An indoor robot hangs 206 N from this plate, under two bogies; its wheel adds 270 N; 120 a year. From its centre, x along the rail, it takes pivot housings at x ±100 (four M5 on 66 mm), winch brackets below (M5 at x -50 and 99.5, y -72 and 68), a lever fork (M4 at -44, 7.5 and 23.5), a spring screw (M5 at 45, 19.5), covers (M4 at ±75, ±76), side housings (M4 at ±140, ±12), a reader (M3 at 50, -52 and -24), a hood (M3 at ±32, 80 and 0, -20) and a 20 mm grommet at 130, -46. A 65 mm wheel, 20 wide, turns at the centre, its axis 11.5 above the top, and its 42 mm wide gearmotor hangs through from y 19.5 to 88.5; the lever that carries both, 44 wide, passes from y 11.5 to 19.5. Drips must stay out; the covers leave 303 by 233 mm, and y ±105 within x ±103.

Everything bolts to one flat level, so a laser-cut plate of 6061-T6 does the job, with the threads tapped afterwards. It is 6 mm thick. Weight and wheel put 238 N on each pivot; 75 mm inward, where the window leaves 97 mm of width, that is at most 18 N·m, or 31 MPa. The thickness also gives the M5 and M4 threads enough depth.

The outline is 297 by 227 mm and stays about 3 mm inside the covers, which leaves a gap for sealing tape. Within x ±103 its edge steps back to y ±100.

One T-shaped window passes wheel and motor. It is 66 mm wide at the wheel, whose chord at the plate's top is 61 mm, and 50 mm wide at the motor, so about 2.5 mm stay free on each side of the wheel, 3 mm of the lever and 4 mm of the motor. That is too narrow for a finger. The screws of pivots and fork are countersunk from below.

The part in CadQuery (millimetres):

```python
"""Carriage plate."""

import math
import cadquery as cq

CLEAR = {3: 3.4, 4: 4.5, 5: 5.5, 6: 6.6, 8: 9}
SINK = 2.25  # a countersink for ISO 10642, in thread diameters


def pair(x, *rest):
    return [(-x, *rest), (x, *rest)]


def four(x, y):
    return [(i * x, j * y) for i in (-1, 1) for j in (-1, 1)]


def polar(across, count, start=45):
    turns = [math.radians(start + 360 * k / count) for k in range(count)]
    return [(across / 2 * math.cos(t), across / 2 * math.sin(t)) for t in turns]


BOGIE_X = 100
PIVOT_PCD = 66
PLATE_T = 6
PLATE_L = 297
PLATE_W = 200
PLATE_CORNER = [(103, PLATE_W / 2, 6), (103, 113.6, 2), (133, 105.3, 60), (PLATE_L / 2 - 1, 92.8, 4)]  # it follows the covers, 3.2 inside them
WHEEL_WINDOW = [(33, -12, 2), (33, 12, 2), (25, 12, 1), (25, 91, 4)]  # too close round wheel and motor for a finger
ROCKER_Y = 11.5
ROCKER_T = 8
ROCKER_TAIL_T = 16
SPRING_X = 45
ROCKER_PIVOT = (-44, 18.5)  # close under the rail, so that the wheel's pull changes its pressure little
SPRING_Y = ROCKER_Y + ROCKER_TAIL_T / 2
FORK_AT = (ROCKER_PIVOT[0], ROCKER_Y + ROCKER_T / 2)
FORK_SCREW_Y = 8
HOOD_SCREWS = pair(32, 80) + [(0, -20)]
READER_AT, READER_SCREW_Y, PLATE_CABLE_HOLE, BUSH_D = (50, -38), 14, (130, -46), 20  # the supply's plug passes the hole
BROW_SCREWS, BOSS_SCREWS = four(75, 76), four(140, 12)
BRACKET_T = 12
BRACKET_FACES = (-44, 93.5)
BRACKET_TOP_Y = (-72, 68)
BRACKETS_X = (BRACKET_FACES[0] - BRACKET_T / 2, BRACKET_FACES[1] + BRACKET_T / 2)


def outline(points):
    """A sketch through corners (u, v, radius)."""
    corners = [p[:2] for p in points]
    sketch = cq.Sketch().polygon(corners + corners[:1])
    for u, v, radius in points:
        sketch = sketch.reset().vertices(cq.selectors.NearestToPointSelector((u, v, 0))).fillet(radius)
    return sketch.reset()


def shifted(points, u, v):
    return [(a + u, b + v) for a, b in points]


def mirrored(points):
    return [(-p[0], *p[1:]) for p in points[::-1] if p[0]] + list(points)


def from_below(points):
    """Points as seen on the underside, where the workplane's y axis is turned over."""
    return [(x, -y) for x, y in points]


PIVOT_SCREWS = [p for x in (-BOGIE_X, BOGIE_X) for p in shifted(polar(PIVOT_PCD, 4), x, 0)]
BRACKET_SCREWS = [(x, y) for x in BRACKETS_X for y in BRACKET_TOP_Y]
FORK_SCREWS = shifted([(0, -FORK_SCREW_Y), (0, FORK_SCREW_Y)], *FORK_AT)
READER_SCREWS = shifted([(0, -READER_SCREW_Y), (0, READER_SCREW_Y)], *READER_AT)


def roof_plan():
    return outline(mirrored(PLATE_CORNER + [(PLATE_L / 2, 0, 200)] + [(x, -y, r) for x, y, r in PLATE_CORNER[::-1]]))


def make_carriage_plate():
    window = cq.Workplane("XY").placeSketch(outline(mirrored(WHEEL_WINDOW))).extrude(PLATE_T)
    plate = cq.Workplane("XY").placeSketch(roof_plan()).extrude(PLATE_T).cut(window)
    plate = (
        plate.faces("<Z").workplane(origin=(0, 0, 0))
        .pushPoints(from_below(PIVOT_SCREWS)).cskHole(CLEAR[5], SINK * 5, 90)
        .pushPoints(from_below(FORK_SCREWS)).cskHole(CLEAR[4], SINK * 4, 90)
    )
    return (
        plate.faces(">Z").workplane(origin=(0, 0, PLATE_T))
        .pushPoints(BRACKET_SCREWS).hole(CLEAR[5])
        .pushPoints(BROW_SCREWS + BOSS_SCREWS).hole(4)
        .pushPoints(READER_SCREWS + HOOD_SCREWS).hole(3)
        .pushPoints([(SPRING_X, SPRING_Y)]).hole(5)
        .pushPoints([PLATE_CABLE_HOLE]).hole(BUSH_D)
    )


result = make_carriage_plate()
```
